Where a robot's elbow casting meets its forearm, ten M4 countersunk screws stand round the seam. They need a cover that keeps saline out and that a technician can take off by hand and use again. The seam lies in a groove 92 mm across and 14 mm long, between rims 95 mm across. The screw heads lie 0.2 mm below the groove's floor. The two parts don't turn against each other. The cover has to pass over a rim to reach the groove, and it may stand up to 1.5 mm proud of the rims. Disinfectant is wiped over it daily. 200 a year, without a mould.

A closed ring of rubber needs no fastener and leaves no joint for saline to enter. EPDM stands water and common disinfectants.

The bore is 90 mm, so in the 92 mm groove the ring stays stretched by 2.2 % and grips all round. To get there it passes over a 95 mm rim, a stretch of 5.6 %, which a hand can manage and the rubber recovers from. It is 14 mm long and fills the groove from rim to rim, over the seam and all ten screws.

With a 95 mm outside the wall is 2.5 mm. On the groove it stands about 1 mm proud of the rims, within the allowance. The section is a plain rectangle, so rings are simply cut off an extruded tube and no mould is needed.

The model, in FreeCAD:

```python
"""Elbow band. Its bore is drawn as cut; it is stretched over the groove."""

import FreeCAD as App
import Part
from FreeCAD import Vector

BAND_WALL = 1.5


class ElbowNeck:
    """The elbow's narrower neck, which takes the forearm."""
    band, slide = 14, 2.5
    neck = 95


s = ElbowNeck
s.groove, s.groove_length = s.neck - 2 * BAND_WALL, s.band - s.slide
s.band_bore = round(s.groove * 0.978, 1)  # the band is stretched into its groove


def ring(outside, inside, z0, z1):
    base = Vector(0, 0, z0)
    return Part.makeCylinder(outside / 2, z1 - z0, base).cut(Part.makeCylinder(inside / 2, z1 - z0, base))


result = ring(s.neck, s.band_bore, -s.groove_length, s.slide)
Part.show(result)
```
